A rocker pushes a mill's grain tray to and fro; this fitting joins the two.

- Tray: 2 mm stainless steel, with an upright round back of 95 mm radius, reaching from 25 to 97 mm above the case's top.
- Rocker's eye: 14 mm wide and 22 mm across, centred 21 mm behind the tray's back and 70 mm above the case's top.
- Pin: a shoulder screw with a shank 8 mm across and 20 mm long. Its nut tightens on the shank's end and must not pinch the joint.
- The joint swings a few degrees each turn, at up to 800 rpm, with about 80 N each way.
- It sits beside open grain and is washed with the tray.
- 150 a year.

The tray is thin stainless sheet, so the fitting is 2 mm stainless 304 too and is TIG welded to it. Screws would leave heads inside, in the grain's way.

It is a folded channel, 20 mm wide outside, 32 mm deep and 22 mm high. The outside width equals the shank's length, so the nut stops on the shank. If the fold comes out a few tenths wide, the nut draws the cheeks in by that much, but the joint stays free: inside, 16 mm gives the rocker's eye 1 mm a side.

The flat web bridges the tray's curve with a gap of only 0.2 mm where its bends begin, which the weld fills.

The holes are 8.3 mm, 21 mm from the web, with nearly 7 mm of metal round them. Two cheeks share 80 N at 2.5 MPa. The bends have a 2 mm inside radius, equal to the sheet.

The part in CadQuery (millimetres):

```python
"""Shoe clevis. y = 0 is the tray's back, and y runs away from it; z = 0 lies 59 mm above the case's top."""

import cadquery as cq

SHEET_T = 2
ROCKER = (-144, 155)
ROCKER_TAIL = (28, -85)
SHOE_R = 95
CLEVIS_W, CLEVIS_H, CLEVIS_L, CLEVIS_HOLE = 20, 22, 32, 8.3


def channel(width, sides, thick, length):
    """A folded channel along z: its web lies on y = 0, between x = 0 and width."""
    return (
        cq.Workplane("XY")
        .polyline([(0, sides[0]), (0, 0), (width, 0), (width, sides[1]), (width - thick, sides[1]),
                   (width - thick, thick), (thick, thick), (thick, sides[0])])
        .close()
        .extrude(length)
        .edges("|Z").edges(">>Y[1]").fillet(thick)
        .edges("|Z").edges("<Y").fillet(2 * thick)
    )


SHOE_PIN = (ROCKER[0] + ROCKER_TAIL[0], ROCKER[1] + ROCKER_TAIL[1])
CLEVIS_EYE = -SHOE_R - SHOE_PIN[0]

blank = channel(CLEVIS_W, (CLEVIS_L, CLEVIS_L), SHEET_T, CLEVIS_H)

eye = (
    cq.Workplane("YZ")
    .center(CLEVIS_EYE, CLEVIS_H / 2)
    .circle(CLEVIS_HOLE / 2)
    .extrude(CLEVIS_W)
)

result = blank.cut(eye)
```
